A small service hatch in a curved steel cover folds outwards and down. This part carries its two hinge pins inside the cover and stops it at 90°. Datum: the pin axis, at the hatch's middle.

- Cover: 1.5 mm steel, upright, inside radius 198.5 mm. Its inner face lies 8.5 mm outwards of the datum. The opening is 71 mm wide, and the part is fixed beside it.
- Hatch: two ears, 1.5 mm thick, outer faces 34 mm to each side, on 4 mm pins. A 0.8 mm washer goes outside each ear.
- Fully open, the ears' upper edges lie level, 5 mm above the pin axis, and reach 17.5 mm inwards.
- A shelf lies 20 mm above the pin axis.
- Load: 50 N by hand on the open hatch, 116 mm from the pins.

Two pin supports and a stop can be one U of sheet. The arms hold the pins and the web between them catches the ears. It is laser cut from 1.5 mm DC01 and bent twice, and it welds readily to a cover of the same steel.

The arms stand 70 mm apart inside, which leaves 1 mm beside each ear for its washer. Their ends reach the curved wall 5.1 mm outwards of the pin axis. The pin holes are 4.2 mm.

The web lies 16 mm inwards. Its lower part is cut away, so its edge is 5 mm above the pins, just where the ears arrive at 90°. The top is at 15 mm, under the shelf.

The hand's 5,800 N·mm presses each ear up with 173 N. The arm is weakest where it is 10 mm high: 173 × 9.75 / (1.5 × 10² / 6) = 67 MPa, which mild sheet carries.

CAD program (build123d, mm):

```python
"""Hinge yoke. Welded to both jambs, with the pins on its x axis. The open hatch's ears stop under its web."""

import math
from build123d import *

CORNER = 200
SHEET = 1.5
HINGE_INSET = 10
HINGE_Z = 77
HINGE_R = 5
HINGE_HOLE = 4.2
YOKE = 35
YOKE_BACK = 26
YOKE_TOP = 92
CUT = Mode.SUBTRACT


def span(x0, x1, y0, y1, r=0, mode=Mode.ADD):
    """A rectangle between its edges."""
    with Locations(((x0 + x1) / 2, (y0 + y1) / 2)):
        if r:
            RectangleRounded(abs(x1 - x0), abs(y1 - y0), r, mode=mode)
        else:
            Rectangle(abs(x1 - x0), abs(y1 - y0), mode=mode)


def bent_section(plane, points, t):
    """The section of a strip that follows the points, with its metal to their left, bent at a radius of t."""
    ways = [(Vector(b) - Vector(a)).normalized() for a, b in zip(points, points[1:])]
    lefts = [Vector(-w.Y, w.X) for w in ways]
    mitres = [lefts[0], *((a + b) / (1 + a.dot(b)) for a, b in zip(lefts, lefts[1:])), lefts[-1]]
    near, far = [Vector(p) for p in points], [Vector(p) + m * t for p, m in zip(points, mitres)]
    with BuildSketch(plane) as section:
        Polygon(*near, *far[::-1], align=None)
        for a, b, p, q in zip(ways, ways[1:], near[1:], far[1:]):
            inner, outer = (q, p) if a.cross(b).Z > 0 else (p, q)
            fillet(section.vertices().sort_by_distance(inner)[0], t)
            fillet(section.vertices().sort_by_distance(outer)[0], 2 * t)
    return section.sketch


def wall_behind_hinge(x):
    """Where the inside of the wall lies, so far from the hatch's middle."""
    return CORNER - math.sqrt((CORNER - SHEET) ** 2 - x ** 2) - HINGE_INSET


front, back = wall_behind_hinge(YOKE + SHEET), YOKE_BACK - HINGE_INSET
with BuildPart() as yoke:
    extrude(bent_section(Plane.XY.offset(-HINGE_R), [(-YOKE, front), (-YOKE, back), (YOKE, back), (YOKE, front)], SHEET), amount=YOKE_TOP - HINGE_Z + HINGE_R, dir=(0, 0, 1))
    with BuildSketch(Plane.YZ):
        span(HINGE_R + 2, 2 * back, -2 * HINGE_R, HINGE_R, 1)
        Circle(HINGE_HOLE / 2)
    extrude(amount=2 * YOKE, both=True, mode=CUT)

result = yoke.part
```
